- Holds a drone's control electronics above the power board in its hub.
- Datum: hub centre.
- Seat: four bosses with M3 threads at x = ±74, y = ±43 mm.
- On top, fixed with tape: flight controller 46 x 73 mm (85 g) at the centre; receiver 26 x 48 mm (20 g) at x = −54; modem 30 x 56 mm (40 g) at x = +54; regulator 46 x 22 mm (28 g) at y = +77.
- A supply lead and a signal harness come up from below, toward +y and −y.
- Bare solder joints lie underneath, so nothing here may short them.
- Room: within 120 mm of the centre.
- Dry, under a cover; 50 a year.

With live joints below, the plate has to insulate, which rules out the sheet metal that would otherwise be simplest. I use 2 mm phenolic laminate. It can be routed from sheet and needs no tool of its own. A laser would char the edges, and char can conduct.

The outline follows the bosses and the four units. The plate is 160 mm wide, to cover the bosses, and 180 mm long, so the regulator sits fully on it at one end. Nothing stands in the corners, so each is cut off by 40 mm. The farthest edge is then under 100 mm from the centre.

Two slots, 40 x 14 mm, pass the leads at y = ±52. The one at +52 lies between the controller's end at 36.5 mm and the regulator at 66 mm, so its lead reaches either without crossing a unit.

The electronics weigh 173 g in all, a light load for four screws. Their holes are 3.4 mm.

The part in build123d (millimetres):

```python
"""Avionics plate."""

from build123d import *

CLEAR = {2: 2.4, 3: 3.4, 4: 4.5, 5: 5.5}
AVIONICS = (160, 180, 2)
AVIONICS_SCREWS, AVIONICS_SLOT_Y = (148, 86), 52
CUT = Mode.SUBTRACT
PLATE_SCREWS = [(x * AVIONICS_SCREWS[0] / 2, y * AVIONICS_SCREWS[1] / 2) for x in (-1, 1) for y in (-1, 1)]

with BuildPart() as plate:
    with BuildSketch() as outline:
        Rectangle(*AVIONICS[:2])
        chamfer(outline.vertices(), 40)
        fillet(outline.vertices(), 6)
        with Locations((0, AVIONICS_SLOT_Y), (0, -AVIONICS_SLOT_Y)):
            SlotOverall(40, 14, mode=CUT)
        with Locations(*PLATE_SCREWS):
            Circle(CLEAR[3] / 2, mode=CUT)
    extrude(amount=AVIONICS[2])

result = plate.part
```
